- Purpose: one of two crossing bands that decorate a cupboard door in wood of different grain directions.
- It is glued to a flat ground, 506 x 412 mm and 6 mm thick. Datum: the middle of the ground.
- Its centre line passes through the datum and falls to the right at 38.9°, towards the corners of the 490 x 396 mm that show inside the door frame.
- The neighbouring leaves end 33.25 mm from that line on each side. The other band stops there too. A fine dark line must show between leaves.
- The frame's groove is 7.4 mm wide and takes the ground with one leaf on each face.
- Indoor air; no load but the glue's.
- Wood to match: cherry.
- 600 a year: front and back of two doors, 150 sideboards.

Cherry veneer 0.6 mm thick brings the panel to 6 + 2 x 0.6 = 7.2 mm, which enters the 7.4 mm groove with 0.2 to spare.

The neighbours leave a channel 66.5 mm wide. I make the band 63.5, so that a 1.5 mm seam is left along each side for dark filler. As the other band stops at this one, the leaf runs through the crossing in one piece, with its grain along its length.

Its ends follow the edges of the ground. The centre line runs almost into the ground's corners, so each end is a right-angled point, and the leaf is 652.5 mm from tip to tip. The frame covers the outer 8 mm along the ground's edges, which hides the cut ends.

I cut it by laser: the long edges must be straight and clean, because any waver would show in so narrow a seam.

CAD program (CadQuery, mm):

```python
"""Long band veneer, drawn with its centre line and grain along X.

The origin is the middle of the leaf, which lies over the middle of the ground.
Seen from the front of the door, the leaf is turned 38.9 degrees clockwise to go on the ground.
The leaf on the back lies parallel behind it, with the same grain, so that the panel stays flat.
"""

import math
import cadquery as cq

WIDTH = 1750
SURROUND_W = 65
GAP = 3
MIDDLE_W = 340
DEEP_H = 178
FRAME_W = 72
CROSS_W = 65
LINE_W = 1.5
GROOVE, PANEL_ROOM, VENEER = 10, 2, 0.6
HALF = WIDTH / 2
OPENING_X = HALF - SURROUND_W
DOOR_W, DOOR_H = OPENING_X - MIDDLE_W / 2 - 2 * GAP, 3 * DEEP_H + 2 * GAP
PANEL_W, PANEL_H = [size - 2 * (FRAME_W - GROOVE + PANEL_ROOM) for size in (DOOR_W, DOOR_H)]
CROSS_ANGLE = math.degrees(math.atan2(DOOR_H - 2 * FRAME_W, DOOR_W - 2 * FRAME_W))

panel = (
    cq.Workplane("XY")
    .box(PANEL_W, PANEL_H, VENEER)
    .rotate((0, 0, 0), (0, 0, 1), CROSS_ANGLE)
)

result = cq.Workplane("XY").box(2 * PANEL_W, CROSS_W - LINE_W, VENEER).intersect(panel)
```
